We need 100 water coils a year for the vertical outlet pipe of a diffusion pump. The coil cools the pipe so that oil vapour condenses inside it.

The steel pipe is 203.2 mm outside and 411 mm long, between an elbow at its foot and a flange on top. Heights are from the foot. The coil slides on from above before the flange is fitted. Leave 10 mm free over the foot, for its weld, and 35 mm under the flange, for nuts. A 12 mm brace joins the pipe later at 350 mm, on the side facing the pump.

Both tube ends go into fittings with sockets 12.8 mm across and 12 mm deep. A fitting's flat sole sits on the pipe: it lies 8 mm under the tube's axis at the socket mouth and slopes away at 25°. Put both fittings on the right, seen from the pump, within 30° of square to the brace.

Water: 15.1 L/min, up to 7 bar.

The brace decides where the winding starts. The first turn begins at 361 mm, above the brace, and must pass below it. It starts on the side away from the pump, so it has made 0.65 of a turn and dropped 33 mm when it gets there. That leaves 9 mm between tube and brace.

The coil has 6.78 turns at 50 mm pitch and covers 339 mm of the pipe. Both ends come out on the side asked for.

It is soft copper tube, 12.7 × 1 mm, about 4.7 m long, wound on a ring roller and brazed to the pipe. The turns stand 0.06 to 0.3 mm off the steel, as they are drawn in arcs that dip a little inside the true helix, and the braze fills the gap. That is too tight to slide down as wound: turn the ends back by 20°, which opens the coil by 216.5 × 20 / 2441 = 1.8 mm across, and draw it tight again once it is in place. At 7 bar the tube wall carries only 0.7 × 10.7 / 2 = 3.7 MPa.

Each end runs straight for 38 mm: 12 mm for the socket, and 26 mm that lifts the tube until the fitting's sole meets the pipe.

The model, in CadQuery:

```python
"""Riser coil. The pipe's axis is z, which points up; z = 0 is the start of the first turn, 361 mm above the pipe's foot. x points away from the pump."""

from math import cos, radians, sin, sqrt
import cadquery as cq

PLAY = 0.2
RISER_D = 203.2
TUBE_D = 12.7
TUBE_WALL = 1
SOLDER = 0.1
LIE = TUBE_D / 2 + SOLDER
RISER_START = -55
RISER_TURNS = 6.78
RISER_PITCH = 50
SOCKET_L = 12
SOCKET_WALL = 1.6
PIPE_SOLE = 25


def polar(r, angle, z=0):
    return cq.Vector(r * cos(radians(angle)), r * sin(radians(angle)), z)


def mark(point, turn):
    """A point of a winding and the way on from it."""
    along = (point(turn + 0.001) - point(turn - 0.001)).normalized()
    return point(turn), along


def winding(point, start, end, pairs, lead, tail):
    """Pairs of tangent arcs that follow point(turn) from start to end, between a straight lead and tail."""
    marks = [mark(point, start + (end - start) * step / pairs) for step in range(pairs + 1)]
    path = [cq.Edge.makeLine(marks[0][0] - marks[0][1] * lead, marks[0][0])]
    for (a, way_a), (b, way_b) in zip(marks, marks[1:]):
        chord, both = b - a, way_a + way_b
        reach = chord.dot(chord) / (chord.dot(both) + sqrt(chord.dot(both) ** 2 + (4 - both.dot(both)) * chord.dot(chord)))
        middle = (a + b + (way_a - way_b) * reach) * 0.5
        path.append(cq.Edge.makeTangentArc(a, way_a, middle))
        path.append(cq.Edge.makeTangentArc(middle, path[-1].tangentAt(1), b))
    return path + [cq.Edge.makeLine(b, b + way_b * tail)]


def on_riser(turn, lift=LIE + PLAY):
    return polar(RISER_D / 2 + lift, RISER_START + 360 * turn, -RISER_PITCH * turn)


def run_out(r, sole=PIPE_SOLE):
    """The straight end of a coil that brings its fitting's sole down on a wall of radius r."""
    return (r + SOLDER / 2 - (r + SOLDER / 2 - SOCKET_WALL) * cos(radians(sole))) / sin(radians(sole)) + SOCKET_L


RISER_PATH = winding(on_riser, 0, RISER_TURNS, 13, run_out(RISER_D / 2), run_out(RISER_D / 2))
path = RISER_PATH
d = TUBE_D
wall = TUBE_WALL

result = (
    cq.Workplane(cq.Plane(origin=path[0].startPoint(), normal=path[0].tangentAt(0)))
    .circle(d / 2)
    .circle(d / 2 - wall)
    .sweep(cq.Wire.assembleEdges(path), transition="transformed")
)
```
